Weld spatter must be kept off the open gear under a turntable. A flat guard floor already lies beneath the gear; this part is the wall on it.

Datum: the ring gear's axis, at the floor's upper face.

- Ring gear 460 mm over the teeth. A pinion, 100 mm over the teeth, stands 270 mm from the axis. Teeth reach 50 mm up.
- The floor's edge follows both gears 14.5 mm outside their tips, with straight lines between. The wall is welded to it.
- The turning table passes 63 mm above the floor.
- Teeth are greased and gauged from one side, through an opening with a removable flat cover, 160 x 52 mm, held by two M5 screws 140 mm apart.
- 40 a year.

The wall follows the two gears as a pear shape: inner radii of 238 and 58 mm, joined by two straights of 201 mm. That leaves 8 mm to the tooth tips, and outside a 5 mm ledge of floor for the weld.

It is one strip of 1.5 mm DC01, about 1,600 mm long. The laser cuts it flat with its openings, then it is rolled. The ends meet opposite the pinion with a 0.4 mm gap, which is welded.

At 60 mm high it stands above the teeth and still clears the table by 3 mm.

The service window, 120 x 36 mm, sits in the middle of a straight, so a flat cover closes it without gaps and laps it by 8 mm or more. The sheet would hold barely two M5 threads, so the two screw places are 6.4 mm holes for pressed-in nuts.

CAD program (CadQuery, mm):

```python
"""Guard band."""

import math
import cadquery as cq

CLINCH = {4: (5.4, 7.9), 5: (6.4, 8.7)}  # self-clinching nuts: hole, body
GA16 = 1.52


def polar(radius, angle):
    return radius * math.cos(math.radians(angle)), radius * math.sin(math.radians(angle))


MODULE = 5
GEAR_TEETH = 90
PINION_TEETH = 18
GEAR_CENTRES = MODULE * (GEAR_TEETH + PINION_TEETH) / 2
GUARD_R = 238
GUARD_NOSE = 58
GUARD_H = 60
GUARD_SEAM = 0.4
WINDOW_L, WINDOW_H, WINDOW_R = 120, 36, 6  # behind a hatch: the teeth are greased, cleaned and gauged through it
HATCH_SCREW = 5
HATCH_SCREW_XS = (-70, 70)
GUARD_TOUCH = math.degrees(math.acos((GUARD_R - GUARD_NOSE) / GEAR_CENTRES))  # where the straights leave the arcs
GUARD_STRAIGHT = polar(GEAR_CENTRES, GUARD_TOUCH)[1]
WINDOW = cq.Plane(
    origin=cq.Vector(*polar(GUARD_R + GA16, GUARD_TOUCH), GUARD_H / 2)
    + cq.Vector(*polar(GUARD_STRAIGHT / 2, GUARD_TOUCH - 90)),
    xDir=cq.Vector(*polar(1, GUARD_TOUCH + 90)),
    normal=cq.Vector(*polar(1, GUARD_TOUCH)),
)  # on the rear straight


def pear(grow):
    """The outline round ring and pinion, with the pinion on +x."""
    big, small = GUARD_R + grow, GUARD_NOSE + grow
    x, y = polar(small, GUARD_TOUCH)
    return (
        cq.Workplane("XY")
        .moveTo(*polar(big, GUARD_TOUCH))
        .threePointArc((-big, 0), polar(big, -GUARD_TOUCH))
        .lineTo(GEAR_CENTRES + x, -y)
        .threePointArc((GEAR_CENTRES + small, 0), (GEAR_CENTRES + x, y))
        .close()
    )


def window_cuts():
    return (
        cq.Sketch()
        .rect(WINDOW_L, WINDOW_H)
        .vertices()
        .fillet(WINDOW_R)
        .reset()
        .push([(x, 0) for x in HATCH_SCREW_XS])
        .circle(CLINCH[HATCH_SCREW][0] / 2)
        .reset()
    )


band = pear(GA16).extrude(GUARD_H).cut(pear(0).extrude(GUARD_H))

# the seam, welded
seam = (
    cq.Workplane("XY")
    .center(-GUARD_R, 0)
    .rect(4 * GA16, GUARD_SEAM)
    .extrude(GUARD_H)
)
band = band.cut(seam)

window = cq.Workplane(WINDOW).placeSketch(window_cuts()).extrude(2 * GA16, both=True)
band = band.cut(window)

result = band
```
